Twelve barrel rollers of a sideways-driving wheel are held between two side plates, and this is the plate for left-hand wheels, used on both faces. Take the wheel's centre as datum. Each roller's axis crosses the middle plane at 109 mm radius and leans 45° to the wheel's axle, so that seen from either face its near end lies clockwise of its middle; its 90 mm axle ends flat, square to that axis, with an M5 thread. The plate's inner face lies 43 mm from the middle plane on a 54 mm pilot, with four M6 screws on a 68 mm circle, each in line with a roller's middle. The wheel rolls on a 127 mm radius, which the plate must not touch, and one roller at a time may carry 350 N on a painted floor. The yearly need is 80.

Each roller end needs a face square to its axis, 45° out of the plate. Bent tabs give twelve of them from one flat blank, so I laser cut 3 mm S235 and fold it; machined brackets would be twelve more pieces a side.

A tab is 18 mm wide, with its hole 17.8 mm from where the bend begins. When the wheel rests near a roller's end, almost all of the 350 N acts along one tab's width. Measured along the plate, the hole is 13.5 mm from where the bend begins: 350 × 13.5/(3 × 18²/6) = 29 MPa. The hole also lies 11.6 mm inward of the plate's mid-thickness, so the same load twists the strip where the bend begins: 350 × 11.6/(0.3 × 18 × 3²) = 84 MPa of shear. Grip along the roller, say 0.6 × 350 = 210 N, bends it the weak way: 210 × 17.8/(18 × 3²/6) = 138 MPa, even if one tab took it all. The axle is bolted to two tabs, so half of that joins the twist: √(69² + 3 × 84²) = 161 MPa. S235 bears it. The tab's far corner reaches 123 mm radius, 4 mm inside the rolling circle.

The outline is a saw-tooth with one tooth behind each tab. The 54.3 mm bore centres on the pilot, and four screws through 6.6 mm holes clamp the plate.

Turned over, the same plate offers its tabs to the rollers' other ends, so a wheel needs only one hand.

The model, in FreeCAD:

```python
"""Left hand wheel plate."""

import math

import FreeCAD as App
import Part
from FreeCAD import Vector

CLEAR = {2: 2.4, 2.5: 2.9, 3: 3.4, 4: 4.5, 5: 5.5, 6: 6.6, 8: 9.0}
WHEEL_R = 127
ROLLERS = 12
ROLLER_R = 18
ROLLER_SPAN = 90
ROLLER_PITCH_R = WHEEL_R - ROLLER_R
PLATE_IN, PLATE_T, TAB, TOOTH_ROOT = 43, 3, 18, 88
HUB_PILOT_R, HUB_PCD = 27, 68
UP = Vector(0, 0, 1)


def polar(r, angle, z=0.0):
    return Vector(r * math.cos(math.radians(angle)), r * math.sin(math.radians(angle)), z)


def bolt_circle(pcd, count, z=0.0, first=0.0):
    return [polar(pcd / 2, first + 360 * k / count, z) for k in range(count)]


def bent_tab(width, long, eye, t):
    """A tab along +y from its bend line, bent 45 degrees down."""
    x = width / 2
    axis = Vector(0, 0, -t)

    section = Part.Face(Part.makePolygon([
        Vector(-x, 0, 0), Vector(-x, 0, t), Vector(x, 0, t), Vector(x, 0, 0), Vector(-x, 0, 0),
    ]))
    bend = section.revolve(axis, Vector(-1, 0, 0), 45)

    leg = Part.makeBox(width, long, t, Vector(-x, 0, 0))
    corners = [e for e in leg.Edges if e.CenterOfMass.y > long - 0.01 and abs(e.BoundBox.ZLength - t) < 0.01]
    leg = leg.makeFillet(6.5, corners)
    leg = leg.cut(Part.makeCylinder(CLEAR[5] / 2, t, Vector(0, eye, 0)))
    leg.rotate(axis, Vector(1, 0, 0), -45)

    return bend.fuse(leg)


def wheel_plate(hand):
    """z = 0 is the plate's inner face, 43 mm from the wheel's centre, and z points out of the wheel; each tab is bent 45 degrees inward, square to its roller."""
    bend = PLATE_T * math.tan(math.pi / 8)
    edge = ROLLER_SPAN / math.sqrt(2) - PLATE_IN - bend
    eye = PLATE_IN * math.sqrt(2) - ROLLER_SPAN / 2 - bend
    tip, heel = ROLLER_PITCH_R + TAB / 2, ROLLER_PITCH_R - TAB / 2
    tooth = [(ROLLER_PITCH_R - 3, -6), (tip, edge - 4), (tip, edge), (heel, edge), (heel, edge - 2), (TOOTH_ROOT, edge - 3)]
    angles = [hand * 360 * k / ROLLERS for k in range(ROLLERS)]

    points = [App.Rotation(UP, a).multVec(Vector(u, hand * v, 0)) for a in angles for u, v in tooth]
    plate = Part.Face(Part.makePolygon(points + points[:1])).extrude(UP * PLATE_T)
    holes = [Part.makeCylinder(HUB_PILOT_R + 0.15, PLATE_T)]
    holes += [Part.makeCylinder(CLEAR[6] / 2, PLATE_T, p) for p in bolt_circle(HUB_PCD, 4)]
    plate = plate.cut(holes)

    tab = bent_tab(TAB, eye + 7, eye, PLATE_T)
    tab.rotate(Vector(0, 0, 0), UP, 90 - 90 * hand)
    tab.translate(Vector(ROLLER_PITCH_R, hand * edge, 0))
    tabs = [tab.rotated(Vector(0, 0, 0), UP, a) for a in angles]
    return plate.multiFuse(tabs).removeSplitter()


result = wheel_plate(-1)
Part.show(result)
```
